- Job: carry a servo drive's boards and lead the heat of six transistors into the motor.
- Datum: front face on the motor axis; z rearward, y up, mm.
- Encoder housing in front: M2.5 threads at (±20.5, ±16.5); 2 mm dowels, 2.5 proud, at (-26.3, 16.4) and (26.3, -16.4).
- Cover behind: 58 square, seated at z = 4, M2.5 threads at (±24.75, ±24.75). Its tongue, 39.7 wide, lies over the top edge at y = 27.1, with M2 screws at x = ±15, z = 2.7.
- Power board: underside at z = 9.7; M2.5 studs, 6 long, at (±22.3, ±9) and (1.2, 22.6).
- Transistor faces at z = 8.7; pad 36 × 7 at (0, 1.5), squeezed to 1.2.
- Plugs pass through: 12 × 5.2 at (0, -23); 2.9 × 8 at (-22.6, 0).
- 10,000 a year.

Heat, five board supports and two cable ways in one piece point to a die casting in A380, with only the front, bosses, pedestal and holes machined.

The plate is 4 mm thick, as the cover's seat requires. Five bosses rise 5.7 mm to the board. A pedestal rises 3.5 mm to z = 7.5, which leaves the pad its 1.2 mm. It is cored from the front, so 3 mm of metal remains under the pad instead of a 7.5 mm lump that would cast porous.

The M2 holes enter the top edge at z = 2.7. The bare plate would leave 0.3 mm of metal behind them, so a local pad adds 1.2 mm.

The windows are 14 × 6.4 and 5 × 9 mm at the rear and narrow forward by 4 degrees a side for the die; both plugs still pass. Housing screws are countersunk from behind and cover screws from the front, so the cover comes off without loosening the plate.

CAD program (CadQuery, mm):

```python
"""Drive plate."""

import math
import cadquery as cq

FRAME = 60
MOUNT_PCD = 70
PLATE_T = 4
DRIVE_FRAME = 58
TIE_PCD = 62
BRAKE_TIE_ANGLE = 58
COVER_WALL = 1.9
PLATE_SEAM = 0.3
TONGUE_W = 39.7
TONGUE_SCREW_X = 15
TONGUE_SCREW_Z = -1.3
STOCK, GATE_STOCK = 0.5, 0.8  # on faces that are machined; the gate enters the thicker skin
DRAFT, CORE_DRAFT = 0.5, 3
DOWEL_D = 2
PLATE_SCREW_AT, STANDOFF_AT, SOCKET_STANDOFF_AT = (20.5, 16.5), (22.3, 9), (1.2, 22.6)  # the last takes the push when cables are plugged into the boards' power and signal sockets
BOSS_D = 5.6
BOSS_H = 5.7
FET_Y = 1.5
FET_H = 1
PAD_SIZE, PAD_T, PAD_SQUEEZE = (36, 7), 1.5, 0.3
LEAD_WINDOW_Y, LEAD_WINDOW, CABLE_WINDOW_X, CABLE_WINDOW = -23, (14, 6.4), -22.6, (5, 9)  # in the plate; the plugs pass through them
PEDESTAL_H = BOSS_H - FET_H - PAD_T + PAD_SQUEEZE


def polar(r, angle):
    return r * math.cos(math.radians(angle)), r * math.sin(math.radians(angle))


def circle_of(pcd, count, first=0):
    return [polar(pcd / 2, first + 360 * k / count) for k in range(count)]


def corners(x, y):
    return [(x, y), (-x, y), (-x, -y), (x, -y)]


def lean(length, angle):
    return length * math.tan(math.radians(angle))


MOUNT_SPOTS = circle_of(MOUNT_PCD, 4, 45)
BRAKE_TIES = circle_of(TIE_PCD, 4, BRAKE_TIE_ANGLE)
PLATE_DOWELS = BRAKE_TIES[1::2]
PLATE_SCREWS, STANDOFF_SPOTS = corners(*PLATE_SCREW_AT), [*corners(*STANDOFF_AT), SOCKET_STANDOFF_AT]


def drafted(spot, size, corner, start, end, angle):
    """A rounded rectangle carried from z = start to z = end, narrowing by the draft angle."""
    section = cq.Sketch().rect(*size).vertices().fillet(corner)
    plane = cq.Plane((*spot, start), (1, 0, 0), (0, 0, 1 if end > start else -1))
    return cq.Workplane(plane).placeSketch(section).extrude(abs(end - start), taper=angle)


def tapped_hole(d, depth, pitch, sink):
    """The hole down from the origin; sink is the countersink's diameter."""
    r, mouth, drill = d / 2, sink / 2, (d - pitch) / 2
    drill_depth = depth + 3 * pitch
    return (
        cq.Workplane("XZ")
        .polyline([
            (0, 0), (mouth, 0), (r, r - mouth), (r, -depth),
            (drill, -depth), (drill, -drill_depth), (0, -drill_depth - lean(drill, 20)),
        ])
        .close()
        .revolve(360, (0, 0, 0), (0, 1, 0))
    )


INSIDE = DRIVE_FRAME / 2 - COVER_WALL
PLATE_WINDOWS, WINDOW_CORNER, WINDOW_DRAFT = [((0, LEAD_WINDOW_Y), LEAD_WINDOW), ((CABLE_WINDOW_X, 0), CABLE_WINDOW)], 1.5, 4
PEDESTAL_CORE = (PAD_SIZE[0] - 4, 3.4)

# casting
half, gap, top = DRIVE_FRAME / 2, TONGUE_W / 2 + 0.15, PLATE_T + BOSS_H + STOCK
edge = (
    cq.Sketch()
    .polygon([
        (half, -half), (half, half), (gap, half), (gap, INSIDE),
        (-gap, INSIDE), (-gap, half), (-half, half), (-half, -half), (half, -half),
    ])
    .vertices(">>Y[-2]").fillet(0.2)
    .reset()
    .vertices(cq.selectors.BoxSelector((-gap - 1, half - 1, -1), (gap + 1, half + 1, 1))).fillet(0.5)
    .reset()
    .vertices("<X or >X").fillet(1.2)
    .reset()
)
casting = (
    cq.Workplane("XY", origin=(0, 0, -GATE_STOCK))
    .placeSketch(edge)
    .extrude(PLATE_T + GATE_STOCK, taper=DRAFT)
    .faces(">Z").edges().fillet(PLATE_SEAM)
)
standoffs = (
    cq.Workplane("XY", origin=(0, 0, PLATE_T))
    .pushPoints(STANDOFF_SPOTS)
    .circle(BOSS_D / 2 + lean(top - PLATE_T, CORE_DRAFT))
    .extrude(top - PLATE_T, taper=CORE_DRAFT)
)
pedestal = drafted((0, FET_Y), (PAD_SIZE[0] + 0.8, PAD_SIZE[1] + 0.8), 1, PLATE_T, PLATE_T + PEDESTAL_H + STOCK, 4)  # heat pedestal
casting = (
    casting.union(standoffs)
    .union(pedestal)
    .edges(cq.selectors.BoxSelector((-25, -25, PLATE_T - 0.1), (25, 25, PLATE_T + 0.1)))
    .fillet(0.5)
)
for x in (-TONGUE_SCREW_X, TONGUE_SCREW_X):
    casting = casting.union(drafted((x, INSIDE - 3.85), (5, 7.3), 1, PLATE_T, PLATE_T + 1.2, 5))
core = drafted((0, FET_Y), PEDESTAL_CORE, 1.5, -GATE_STOCK, PLATE_T + 0.5, 5)
casting = casting.cut(core.faces(">Z").edges().fillet(0.8))
for spot, size in PLATE_WINDOWS:
    casting = casting.cut(drafted(spot, size, WINDOW_CORNER, PLATE_T, -GATE_STOCK, WINDOW_DRAFT))

# faced front and bosses
plate = casting.intersect(cq.Workplane("XY").box(FRAME, FRAME, PLATE_T + BOSS_H, centered=(True, True, False)))
plate = plate.cut(
    cq.Workplane("XY", origin=(0, FET_Y, PLATE_T + PEDESTAL_H))
    .box(PAD_SIZE[0] + 1, PAD_SIZE[1] + 1, 1, centered=(True, True, False))
)

# plate screws
plate = (
    plate.copyWorkplane(cq.Workplane("XY", origin=(0, 0, PLATE_T)))
    .pushPoints(PLATE_SCREWS)
    .cskHole(2.7, 5.6, 90)
)
# cover screws and dowels, from the front; y is reversed there
plate = (
    plate.faces("<Z").workplane(origin=(0, 0, 0))
    .pushPoints([(x, -y) for x, y in MOUNT_SPOTS])
    .cskHole(2.7, 5.6, 90)
)
plate = (
    plate.faces("<Z").workplane(origin=(0, 0, 0))
    .pushPoints([(x, -y) for x, y in PLATE_DOWELS])
    .cskHole(DOWEL_D + 0.1, 2.7, 90)
)
# standoffs
standoff_hole = tapped_hole(2.5, 6, pitch=0.45, sink=2.9)
for x, y in STANDOFF_SPOTS:
    plate = plate.cut(standoff_hole.translate((x, y, PLATE_T + BOSS_H)))
# tongue screws
tongue_hole = tapped_hole(2, 5.2, pitch=0.4, sink=2.3).rotate((0, 0, 0), (1, 0, 0), -90)
for x in (-TONGUE_SCREW_X, TONGUE_SCREW_X):
    plate = plate.cut(tongue_hole.translate((x, INSIDE, PLATE_T + TONGUE_SCREW_Z)))

result = plate
```
